This is the base of an indoor quadcopter that rolls on two wheels and falls 1 m onto wood; 100,000 are needed a year. Measured from the middle of the wheel axle (x along it, z up), it holds four 6 × 15 motors upright on z -13.1 at x, y = ±23.5, with two 0.5 leads below each, a 16.5 × 24.5 × 7.7 cell standing on z -15, whose thinner front 5 (toward -y) starts only at z -13.7, and a 0.8 board on z -4.4 with 1.2 holes at (±10.1, 3), lights that must show all round, and a 10 wide tongue to y 15 over a switch knob. An upper shell meets it at z -2.3, presses the fixed 1.5 axle rod down from z +0.71, takes four 1.4 × 8 screws from below, 18 out on the diagonals, and has a catch bar outside each motor, 4.9 from its centre, top at z -4.4.

One piece has to locate motors, cell, board and rod, so I mould it in ABS with 0.9 walls: a tray, a deeper belly for the cell and four pods. In each pod four ribs, 5.92 apart, grip the 6.0 can above ledges at z -13.1. A duct takes the leads up the pod's inner side, and 0.45 slits pinch them 2.2 to each side of the arm's centre, clear of the screws.

Posts carry the board at z -4.4 around the screw holes, and two 1.0 pegs locate it. A notch passes tongue and knob. Saddles hold the rod's underside at z -0.71; with the upper shell at +0.71 that leaves 1.42 for 1.5, so the rod is squeezed. A lug on each pod reaches 0.35 over the catch bar, with 0.2 of play below it.

The mould parts at the seam. Only the light windows lie across its opening, and four slides form them.

CAD program (build123d, mm):

```python
"""Lower shell."""

import functools
import math
from build123d import *

MOTOR_PITCH = 47
ARM = MOTOR_PITCH / math.sqrt(2)  # from the middle to a motor
WALL = 0.9
DRAFT, DEEP_DRAFT = 1, 0.6
SHUT_OFF = 3  # where the halves of the mould shut on each other; the pods' slots taper by it
INSIDE_R = 0.25
SEAM = -2.3
SCREW_AT = 18  # from the middle, along each arm
SCREW_HEAD_D = 2.7
SCREW_CLEAR = 1.6
PORT_W = 5  # the notch for the switch's knob at the rear is 1 narrower
CANOPY = ((SEAM, 15, 31, 3.7, 0), (-0.6, 14, 32, 3.6, 0), (2, 10.4, 34, 1.6, 0), (3, 8.2, 19, 1.2, 12), (4.1, 5.3, 7, 2, 16), (4.3, 2.6, 2.2, 1.6, 10))
LOOP_IN = 4.9
LOOP_BAR = -4.4
LUG_W, LUG_BARB, LUG_LAND = 2.4, 0.35, 0.7
LUG_PLAY = 0.2
TRAY_FLAT, TRAY_FLAT_HALF, TRAY_EAR = 14.2, 5.5, (13.6, 17.6)
TRAY_BOTTOM, TRAY_EDGE = -7.4, 0.5
TRAY_REAR, TRAY_REAR_HALF = 14.9, 7.2  # the rear wall stands further out, behind the switch
WINDOWS = ((8.4, 1.7, 1.3), (11.3, 1.9, 0.9))  # from the middle, width, height
WINDOW_Z = -5.6
BELLY_W, BELLY_CORNER, BELLY_HALF, BELLY_BOTTOM, BELLY_R, BELLY_EDGE = 19.4, 13.3, 14, -15.9, 1.4, 0.7
ARCH_R, ARCH_RISE = 13, 1
CHANNEL_W, CHANNEL_BOTTOM = 4.6, -4.9
RING_R, RING_END = 4.85, -5.5
POD_R, POD_WAIST_R, POD_WAIST, FOOT_R, FOOT = 4.35, 4.25, -14.6, 2.3, -17.7
SLOT_W, SLOT_TOP, SLOT_IN = 1.9, -12.4, 2.6
DUCT_W, DUCT_OUT, DUCT_KNEE, DUCT_TOE, DUCT_BEND = 3.2, 5.7, -14.3, (-3, -16.1), 2.4
GUARD_D, GUARD_H = 4.8, 0.8  # ring round each screw head
POST_D = 3.4
PEG_AT, PEG_D, PEG_POST_D = (10.1, 3), 1, 2
RIB = 0.7
MOTOR_GRIP, GRIP_LENGTH, LEDGE_R = 5.92, 2.8, 2.2
COMB_AT, COMB_THICK, COMB_W, COMB_H = 21.6, 0.8, 6.3, 0.7
SLIT_AT, SLIT_W, SLIT_DRAFT = 2.2, 0.45, 3  # each slit pinches one motor lead
LIP_AT, LIP_LENGTH, LIP_OUT, LIP_H = 26.5, 2.5, 2.7, 0.7
SADDLE_IN, SADDLE_OUT, SADDLE_W, SADDLE_TOP = 13.5, 14.9, 1.4, -0.45
ROD_D, ROD_LENGTH = 1.5, 109
ROD_SQUEEZE = 0.08
MOTOR_LENGTH = 15
MOTOR_TOP = 1.9
MOTOR_BOTTOM = MOTOR_TOP - MOTOR_LENGTH
BOARD_Z, BOARD_THICK = -4.4, 0.8
BOARD_TOP = BOARD_Z + BOARD_THICK
TONGUE_W = 10
SWITCH_SIZE = (6.7, 2.6, 1.4)
STANDING = (Align.CENTER, Align.CENTER, Align.MIN)
HANGING = (Align.CENTER, Align.CENTER, Align.MAX)


def polar(radius, angle):
    return Vector(radius, 0).rotate(Axis.Z, angle)


def on_arms(radius):
    """Four places on the diagonals, each with its x pointing outward."""
    return PolarLocations(radius, 4, start_angle=45)


def section(profile):
    """A face in the xz plane through corners (x, z) or (x, z, fillet)."""
    with BuildSketch(Plane.XZ) as sketch:
        with BuildLine():
            Polyline(*[corner[:2] for corner in profile], close=True)
        make_face()
        for x, z, radius in (corner for corner in profile if len(corner) > 2):
            fillet(sketch.vertices().sort_by_distance((x, z, 0))[0], radius)
    return sketch.sketch


def turned(*profile):
    """A solid of revolution about z."""
    with BuildPart() as part:
        revolve(section(profile), axis=Axis.Z)
    return part.part


def web(width, *profile):
    """A flat rib of that width about the xz plane."""
    with BuildPart() as part:
        extrude(section(profile), amount=width / 2, both=True)
    return part.part


def star(waist, reach, tip, flare):
    """A contour of the body: four round arm tips joined by hollow curves."""
    side = (Vector(reach, 0) + polar(tip, 90 - flare)).rotate(Axis.Z, 45)
    drop = (side.Y - waist) * 4 / 3
    guide = side - Vector(drop / math.tan(math.radians(45 - flare)), drop)
    hollow = [side, guide, Vector(-guide.X, guide.Y), Vector(-side.X, side.Y)]
    nose = [Vector(side.Y, side.X), polar(reach + tip, 45), side]
    with BuildSketch() as contour:
        with BuildLine():
            for turn in range(0, 360, 90):
                ThreePointArc(*[p.rotate(Axis.Z, turn) for p in nose])
                Bezier(*[p.rotate(Axis.Z, turn) for p in hollow])
        make_face()
    return contour.sketch


def arch(width, foot, crown, start, end, draft=DRAFT):
    """A bar along x with upright sides and a round top."""
    with BuildPart() as part:
        with BuildSketch(Plane.YZ.offset(start)):
            with BuildLine():
                side, spring = width / 2, crown - width / 2
                splay = side + (spring - foot) * math.tan(math.radians(draft))
                Polyline((-side, spring), (-splay, foot), (splay, foot), (side, spring))
                ThreePointArc((side, spring), (0, crown), (-side, spring))
            make_face()
        extrude(amount=end - start, dir=(1, 0, 0))
    return part.part


def cross(flat, ear, *rear):
    """Corners of the faceted cross that the tray and the board share; rear gives one half of the rear side."""
    side = [Vector(ear[1], ear[0]), Vector(ear), Vector(TRAY_FLAT_HALF, flat), Vector(-TRAY_FLAT_HALF, flat)]
    back = [*side[:2], *[Vector(x, y) for x, y in rear], *[Vector(-x, y) for x, y in reversed(rear)]]
    return back + [p.rotate(Axis.Z, turn) for turn in (90, 180, 270) for p in side]


def pod(inset=0):
    """The cup that a motor stands in; with an inset, the room in it."""
    ring, foot = RING_END + inset, FOOT + inset
    heel, waist = Vector(FOOT_R - inset / 3, foot), Vector(POD_WAIST_R - inset, POD_WAIST)
    with BuildPart() as part:
        with BuildSketch(Plane.XZ):
            with BuildLine():
                Polyline(heel, (0, foot), (0, SEAM), (RING_R - inset, SEAM), (RING_R - inset - 0.05, ring + 0.15), (POD_R - inset, ring), waist)
                TangentArc(waist, heel, tangent=(-0.02, -1))
            make_face()
        revolve(axis=Axis.Z)
    return part.part


def duct(inset=0):
    """The wire way of one arm, about its motor: a channel along the arm that bends down the inner side of the pod."""
    floor, out, bend = CHANNEL_BOTTOM + inset, inset - DUCT_OUT, DUCT_BEND + inset
    with BuildPart() as part:
        with BuildSketch(Plane.XY.offset(SEAM)):
            Rectangle(ARM - SCREW_AT, CHANNEL_W - 2 * inset, align=(Align.MAX, Align.CENTER))
        extrude(amount=floor - SEAM, taper=DRAFT)
        with BuildPart() as drop:
            with BuildSketch(Plane.XY.offset(SEAM)):
                Rectangle(2 * ARM, DUCT_W - 2 * inset + 0.2)
            extrude(amount=FOOT - SEAM, taper=DEEP_DRAFT)
            with BuildSketch(Plane.XZ):
                with BuildLine():
                    knee, toe = (out + 0.3, DUCT_KNEE + inset / 2), (DUCT_TOE[0] + inset, DUCT_TOE[1] + inset * 2 / 3)
                    Polyline((out, floor - bend), knee, toe, (0, toe[1] + 1), (0, SEAM), (out - bend, SEAM), (out - bend, floor))
                    RadiusArc((out - bend, floor), (out, floor - bend), bend + 0.1)
                make_face()
            extrude(amount=DUCT_W, both=True, mode=Mode.INTERSECT)
    return part.part


@functools.cache
def hull(inset=0):
    """Tray, belly, arms and pods as one solid; with an inset, the room in them."""
    with BuildPart() as tray:
        with BuildSketch(Plane.XY.offset(SEAM)):
            Polygon(*cross(TRAY_FLAT, TRAY_EAR, (TRAY_REAR_HALF, TRAY_REAR)), align=None)
            if inset:
                offset(amount=-inset, kind=Kind.INTERSECTION)
        extrude(amount=TRAY_BOTTOM + inset - SEAM, taper=DRAFT)
        fillet(tray.edges().group_by(Axis.Z)[0], INSIDE_R if inset else TRAY_EDGE)
    with BuildPart() as belly:
        side, corner, half = BELLY_W / 2 - inset, BELLY_CORNER - inset, BELLY_HALF - inset
        with BuildSketch(Plane.XY.offset(SEAM)) as plan:
            with BuildLine():
                for way in (1, -1):
                    ThreePointArc((way * side, way * corner), (0, way * half), (-way * side, way * corner))
                    Line((way * side, -corner), (way * side, corner))
            make_face()
            fillet(plan.vertices(), BELLY_R - inset)
        extrude(amount=BELLY_BOTTOM + inset - SEAM, taper=DEEP_DRAFT)
        fillet(belly.edges().group_by(Axis.Z)[0], INSIDE_R if inset else BELLY_EDGE)
        # the arch in the front edge
        with Locations((0, -BELLY_HALF, BELLY_BOTTOM + ARCH_RISE - ARCH_R)):
            Sphere(ARCH_R + inset, rotation=(0, 90, 0), mode=Mode.SUBTRACT)
    with BuildPart() as part:
        add(tray.part)
        add(belly.part)
        with on_arms(ARM):
            add(pod(inset))
            add(duct(inset))
    return part.part


def pod_slots():
    """Three slots in a pod's foot: outward and to both sides."""
    slot = arch(SLOT_W, FOOT - 1, SLOT_TOP, FOOT_R, RING_R, SHUT_OFF).split(Plane((SLOT_IN, 0, FOOT), z_dir=Vector(1, 0, 0).rotate(Axis.Y, SHUT_OFF)))
    with BuildPart() as part:
        with PolarLocations(0, 3, start_angle=-90, angular_range=270):
            add(slot)
    return part.part


def motor_ribs():
    """Four ribs that grip a motor's can, each with a lead-in above and a ledge below."""
    wall, grip = POD_WAIST_R - WALL + 0.4, MOTOR_GRIP / 2
    rib = turned((wall, RING_END + 0.7), (grip + 0.05, RING_END - 0.5), (grip, MOTOR_BOTTOM + GRIP_LENGTH), (grip, MOTOR_BOTTOM), (LEDGE_R, MOTOR_BOTTOM), (LEDGE_R - 0.1, FOOT + WALL / 2), (FOOT_R + 0.1, FOOT + WALL / 2), (wall - 0.3, POD_WAIST - 1.3), (wall, POD_WAIST))
    with BuildPart() as part:
        with BuildSketch(Plane.XY.offset(FOOT)):
            for turn in (45, -45):
                Rectangle(2 * RING_R, RIB + 0.2, rotation=turn)
        extrude(amount=SEAM - FOOT, taper=DEEP_DRAFT)
        add(rib, mode=Mode.INTERSECT)
    return part.part


def comb():
    """A wall across the mouth of an arm's channel. Its two slits hold the motor's leads apart, wider than the screw boss."""
    with BuildPart() as part:
        with BuildSketch(Plane.XY.offset(SEAM)):
            Rectangle(COMB_THICK, COMB_W)
        extrude(amount=COMB_H, taper=SLIT_DRAFT)
        with BuildSketch(Plane.XY.offset(SEAM)), GridLocations(0, 2 * SLIT_AT, 1, 2):
            Rectangle(2 * COMB_THICK, SLIT_W)
        extrude(amount=COMB_H, taper=-SLIT_DRAFT, mode=Mode.SUBTRACT)
        with BuildSketch(Plane.XY.offset(SEAM)):
            Rectangle(COMB_THICK, CHANNEL_W - WALL)
        extrude(amount=CHANNEL_BOTTOM + WALL / 2 - SEAM)
    return part.part


def lug():
    tip, under = LOOP_IN + LUG_BARB, LOOP_BAR + LUG_PLAY
    return web(LUG_W, (POD_R, under), (tip, under), (tip, under + LUG_LAND), (POD_R + 0.2, SEAM - 0.1), (POD_R, SEAM - 0.1))


def port():
    """The stepped notch in the tray's rear wall: the board's tongue lies on its sill, and the switch's knob passes under it."""
    with BuildPart() as part:
        for sill, width in ((BOARD_Z, TONGUE_W + 0.4), (BOARD_Z - SWITCH_SIZE[2], PORT_W - 1)):
            with BuildSketch(Plane.XY.offset(sill)):
                with Locations((0, TRAY_REAR)):
                    Rectangle(width, 3)
            extrude(amount=5, taper=-DRAFT)
    return part.part


@functools.cache
def make_lower_shell():
    floor = TRAY_BOTTOM + WALL
    post = turned((0, floor), (POST_D / 2, floor), (POST_D / 2 - 0.05, BOARD_Z), (0, BOARD_Z))
    guard = turned((SCREW_HEAD_D / 2 + 0.15, TRAY_BOTTOM), (SCREW_HEAD_D / 2 + 0.2, TRAY_BOTTOM - GUARD_H), (GUARD_D / 2 - 0.05, TRAY_BOTTOM - GUARD_H, 0.3), (GUARD_D / 2, TRAY_BOTTOM))
    peg = turned((0, floor), (PEG_POST_D / 2, floor), (PEG_POST_D / 2 - 0.05, BOARD_Z), (PEG_D / 2, BOARD_Z), (PEG_D / 2, BOARD_TOP), (PEG_D / 2 - 0.2, BOARD_TOP + 0.4), (0, BOARD_TOP + 0.4))
    with BuildPart() as saddle:
        with Locations(((SADDLE_IN + SADDLE_OUT) / 2, 0, SEAM)):
            Box(SADDLE_OUT - SADDLE_IN, SADDLE_W, SADDLE_TOP - SEAM, align=STANDING)
        with Locations((0, 0, ROD_SQUEEZE / 2)):
            Cylinder(ROD_D / 2, ROD_LENGTH, rotation=(0, 90, 0), mode=Mode.SUBTRACT)
    with BuildPart() as shell:
        # flange along the seam
        with BuildSketch(Plane.XY.offset(SEAM)):
            add(star(*CANOPY[0][1:]))
        extrude(amount=-WALL)
        add(hull())
        with on_arms(ARM):
            add(lug())
        add(hull(WALL), mode=Mode.SUBTRACT)
        # windows in the tray's slanted faces
        for turn in range(0, 360, 90):
            with BuildSketch(Plane(origin=polar(TRAY_FLAT - WALL / 2, turn) + (0, 0, WINDOW_Z), x_dir=polar(1, turn + 90), z_dir=polar(1, turn))):
                for at, width, height in WINDOWS:
                    with GridLocations(2 * at, 0, 2, 1):
                        RectangleRounded(width, height, INSIDE_R)
            extrude(amount=TRAY_EAR[1] - TRAY_FLAT + WALL / 2, mode=Mode.SUBTRACT)
        with on_arms(ARM):
            add(motor_ribs())
            add(pod_slots(), mode=Mode.SUBTRACT)
        # screw posts and pegs for the board, combs for the leads, saddles for the rod
        with on_arms(SCREW_AT):
            add(post)
            add(guard)
            with Locations((0, 0, BOARD_Z)):
                Cylinder(SCREW_CLEAR / 2, BOARD_Z - TRAY_BOTTOM, align=HANGING, mode=Mode.SUBTRACT)
        with Locations((0, PEG_AT[1])), GridLocations(2 * PEG_AT[0], 0, 2, 1):
            add(peg)
        with on_arms(COMB_AT):
            add(comb())
        with PolarLocations(0, 2):
            add(saddle.part)
        # lips that locate the upper shell's arms
        with BuildSketch(Plane.XY.offset(SEAM)):
            with on_arms(LIP_AT), GridLocations(0, 2 * LIP_OUT - WALL, 1, 2):
                Rectangle(LIP_LENGTH, WALL)
        extrude(amount=LIP_H, taper=10)
        add(port(), mode=Mode.SUBTRACT)
    return shell.part


result = make_lower_shell()
```
